At each front corner of the robot a steel rod, 14 mm in diameter and 150 mm long, points forward and carries a marker. We need the holder that fixes it to the hull's side. The rod must come out for transport and be adjustable lengthwise.

Datum: the rod's axis, which runs level, 10 mm outside the hull's 2 mm steel side. The side has two 6.6 mm holes, 15 mm below the axis and 30 mm apart, reached by M6 × 16 screws from inside. The front hole is 21 mm behind the hull's front edge.

The tyre's inner wall passes 26 mm from the hull's side, so stay inside that. Allow for a knock of 100 N at the rod's tip, 145 mm ahead of the holder's middle. Mud and rain reach it. One design should serve left and right; ten a year.

One block for both sides means that its screw holes must work from either face. I therefore tap the two M6 holes right through a plain rectangular block.

It is sawn from aluminium flat bar, 60 × 20 × 40 mm, then drilled and tapped; bare aluminium stands the wet. The 20 mm width puts the rod's axis 10 mm from the hull and leaves 6 mm to the tyre. The 14.1 mm bore keeps almost 3 mm of wall on each side.

An upward knock at the tip acts 145 + 18 = 163 mm ahead of the rear screw. Of the two screws, 30 mm apart, the front one thus takes 100 N × 163 / 30 = about 540 N, and the rear one about 440 N. Their 14 mm of thread in aluminium is more than twice their diameter.

A third M6 hole comes down from the top onto the rod. The axis lies 16 mm below the top face, which leaves 9 mm of thread for the locking screw. Loosening it frees the rod.

The model, in OpenSCAD:

```openscad
// Corner block. The rod lies on x; the block fits either side of the hull.

$fn = 96;

CORNER_L = 60;
CORNER_W = 20;
CORNER_H = 40;
CORNER_ABOVE = 16;
CORNER_SCREWS = [[-18, -15], [12, -15]];
CORNER_LOCK_X = 8;
ROD_D = 14;

eps = 0.01;

module block() {
    difference() {
        translate([-CORNER_L / 2, -CORNER_W / 2, CORNER_ABOVE - CORNER_H])
            cube([CORNER_L, CORNER_W, CORNER_H]);

        // rod
        rotate([0, 90, 0])
            cylinder(d = ROD_D + 0.1, h = CORNER_L + 2 * eps, center = true);

        // screws
        rotate([90, 0, 0])
            for (spot = CORNER_SCREWS)
                translate(spot)
                    cylinder(d = 6, h = CORNER_W + 2 * eps, center = true);

        // lock screw, from the top into the rod's hole
        translate([CORNER_LOCK_X, 0, 0])
            cylinder(d = 6, h = CORNER_ABOVE + eps);
    }
}

block();
```
